All supplies to a robot arm enter through one panel at the back of its base. We build 3,000 a year.

The base has a window of 184 × 138 mm. Round it, measured from the window's centre, are six M5 threads at x = -100, 0 and 100, y = ±78. A foam gasket lies between.

To be carried outside: a connector housing, 114 × 44 mm, with four M4 screws at 103 × 32 mm and an insert of 78 × 32 mm reaching through; an air elbow with an M16×1 thread; an earth lead with an M5 ring. Inside: a 130 × 40 mm circuit board with four M3 standoffs at 120 × 30 mm, and an earth strap to the base, M5.

Heavy plugs are pulled on and off by hand, often roughly. Coolant mist settles here. Assembly should need no loose nuts behind the panel.

No nuts behind means that the panel itself must hold the threads. In 6 mm mild steel the M16×1 gets six turns and the M5 more than seven. That thickness also stays flat on its foam when a plug is wrenched.

The outline is 218 × 172 mm, laser-cut with the six screw holes, the air thread's core hole and an 86 × 35 mm opening for the connector insert. The core holes for M3, M4 and M5, 2.5 to 4.2 mm wide, are too narrow to laser cleanly through 6 mm, so they are drilled in a jig. The panel is then tapped in the same jig and powder-coated, with bare metal left round the earth and board threads.

The connector sits at (-30, 12) and the board on the inside at (0, -42). Board and insert are thus 18 mm apart, and both can be reached with the panel held off the base. The air thread at (65, 48) and the earth thread at (80, 0) lie to the right of the connector, clear of its flange. The strap has its own thread at (80, 20), entered from inside.

The model, in build123d:

```python
"""Connector panel."""

from collections import namedtuple
from build123d import *

Thread = namedtuple("Thread", "pitch drill clear head key")
METRIC = {3: Thread(0.5, 2.5, 3.4, 5.5, 2.5), 4: Thread(0.7, 3.3, 4.5, 7, 3), 5: Thread(0.8, 4.2, 5.5, 8.5, 4),
          6: Thread(1, 5, 6.6, 10, 5), 8: Thread(1.25, 6.8, 9, 13, 6), 10: Thread(1.5, 8.5, 11, 16, 8),
          12: Thread(1.75, 10.2, 14, 18, 10), 16: Thread(2, 14, 18, 24, 14)}
LEAD_IN = 0.5
BASE_REAR = -175
PANEL_WIDTH, PANEL_HEIGHT, PANEL_MIDDLE, PANEL_THICK = 218, 172, 108, 6
CONNECTOR_AT, AIR_INLET_AT, EARTH_AT = (-30, 12), (65, 48), (80, 0)
BOARD_AT = (0, -42)
BOARD_SIZE = (130, 40)
X, Y, Z = Vector(1, 0, 0), Vector(0, 1, 0), Vector(0, 0, 1)
Holes = namedtuple("Holes", "plane points d depth sink", defaults=(None,))  # sink: counterbore diameter and depth
Tapped = namedtuple("Tapped", "plane points d depth fine", defaults=(None,))  # fine: pitch, if not coarse
Reamed = namedtuple("Reamed", "plane points d depth")
Bore = namedtuple("Bore", "plane d depth mouth at", defaults=(0, (0, 0)))  # mouth: depth of its lead-in
Pocket = namedtuple("Pocket", "plane sketch depth")


def facing(origin, way):
    """The plane that looks along way; on upright faces its y points up."""
    return Plane(origin, x_dir=X if abs(way.Z) > 0.99 else Z.cross(way), z_dir=way)


def corners(width, height, radius=None, at=(0, 0)):
    spots = [(at[0] + i * width / 2, at[1] + j * height / 2) for i, j in ((1, -1), (1, 1), (-1, 1), (-1, -1))]
    return [(*spot, radius) for spot in spots] if radius else spots


def outline(points, plane=Plane.XY):
    """A polygon; a third number rounds that corner."""
    area = sum(a[0] * b[1] - a[1] * b[0] for a, b in zip(points, [*points[1:], points[0]]))
    with BuildSketch() as sketch:
        Polygon(*[point[:2] for point in points][::1 if area > 0 else -1], align=None)
        for x, y, radius in (point for point in points if len(point) > 2):
            fillet(sketch.vertices().sort_by_distance((x, y, 0))[0], radius)
    return plane * sketch.face()


def circles(*rounds):
    """The outline of overlapping circles (x, y, diameter)."""
    with BuildSketch() as sketch:
        for x, y, diameter in rounds:
            with Locations((x, y)):
                Circle(diameter / 2)
    return sketch.sketch


def pitch_of(tapped):
    return tapped.fine or METRIC[tapped.d].pitch


def tap_drill(tapped):
    """Diameter and full depth of the hole under a thread."""
    return tapped.d - tapped.fine if tapped.fine else METRIC[tapped.d].drill, tapped.depth + 2 * pitch_of(tapped)


def ream_drill(reamed):
    """Diameter and full depth of the hole that is reamed."""
    return reamed.d - 0.2, reamed.depth + 0.7


def hole_section(feature):
    r, depth = feature.d / 2, feature.depth
    if isinstance(feature, (Tapped, Reamed)):
        drill, deep = tap_drill(feature) if isinstance(feature, Tapped) else ream_drill(feature)
        side = [(r, 0), (r, -depth), (drill / 2, -depth), (drill / 2, -deep)]
    elif isinstance(feature, Bore) and feature.mouth is not None:
        side = [(r + LEAD_IN, -feature.mouth), (r, -feature.mouth - LEAD_IN), (r, -depth)]
    elif isinstance(feature, Holes) and feature.sink:
        side = [(feature.sink[0] / 2, 0), (feature.sink[0] / 2, -feature.sink[1]), (r, -feature.sink[1]), (r, -depth)]
    else:
        side = [(r, 0), (r, -depth)]
    return [(0, side[0][1]), *side, (0, side[-1][1])]


def machine(*features):
    """Cuts pockets, bores and hole patterns into the piece that is being built."""
    for feature in features:
        if isinstance(feature, Pocket):
            extrude(feature.plane * feature.sketch, feature.depth, dir=-feature.plane.z_dir, mode=Mode.SUBTRACT)
            continue
        hole = Solid.revolve(outline(hole_section(feature), Plane.XZ), 360, Axis.Z)
        with Locations(feature.plane), Locations(*([feature.at] if isinstance(feature, Bore) else feature.points)):
            add(hole, mode=Mode.SUBTRACT)


PANEL_SEAT = facing((0, BASE_REAR, PANEL_MIDDLE), -Y)
PANEL_TAPS = Tapped(PANEL_SEAT, [(x, y) for x in (-100, 0, 100) for y in (-78, 78)], 5, 9)
Plate = namedtuple("Plate", "sketch thick features", defaults=((),))
UNDERSIDE = facing((0, 0, 0), -Z)


def from_below(points):
    return [(x, -y) for x, y in points]


def pierced(sketch, *openings):
    """A flat blank less its openings: sketches, or (points, diameter)."""
    with BuildSketch() as blank:
        add(sketch)
        for opening in openings:
            add(circles(*[(*spot, opening[1]) for spot in opening[0]]) if isinstance(opening, tuple) else opening, mode=Mode.SUBTRACT)
    return blank.sketch


def screw_holes(tapped):
    return tapped.points, METRIC[tapped.d].clear


PANEL_FACE, PANEL_THROUGH = Plane.XY.offset(PANEL_THICK), PANEL_THICK + 2
CONNECTOR_TAPS = Tapped(PANEL_FACE, corners(103, 32, at=CONNECTOR_AT), 4, PANEL_THROUGH)  # size 16B bulkhead housing
AIR_INLET_TAP, EARTH_TAP = Tapped(PANEL_FACE, [AIR_INLET_AT], 16, PANEL_THROUGH, 1), Tapped(PANEL_FACE, [EARTH_AT], 5, PANEL_THROUGH)
PANEL_EARTH_TAP = Tapped(UNDERSIDE, from_below([(EARTH_AT[0], EARTH_AT[1] + 20)]), 5, PANEL_THROUGH)  # for the strap to the base
BOARD_HOLES = corners(BOARD_SIZE[0] - 10, BOARD_SIZE[1] - 10)
BOARD_TAPS = Tapped(PANEL_FACE, [(BOARD_AT[0] + x, BOARD_AT[1] + y) for x, y in BOARD_HOLES], 3, PANEL_THROUGH)
CONNECTOR_PANEL = Plate(pierced(outline(corners(PANEL_WIDTH, PANEL_HEIGHT, 5)), screw_holes(PANEL_TAPS), outline(corners(86, 35, 3, CONNECTOR_AT))), PANEL_THICK,
                        [CONNECTOR_TAPS, AIR_INLET_TAP, EARTH_TAP, PANEL_EARTH_TAP, BOARD_TAPS])
plate = CONNECTOR_PANEL

with BuildPart() as part:
    extrude(plate.sketch, plate.thick, dir=Z)
    machine(*plate.features)

result = part.part
```
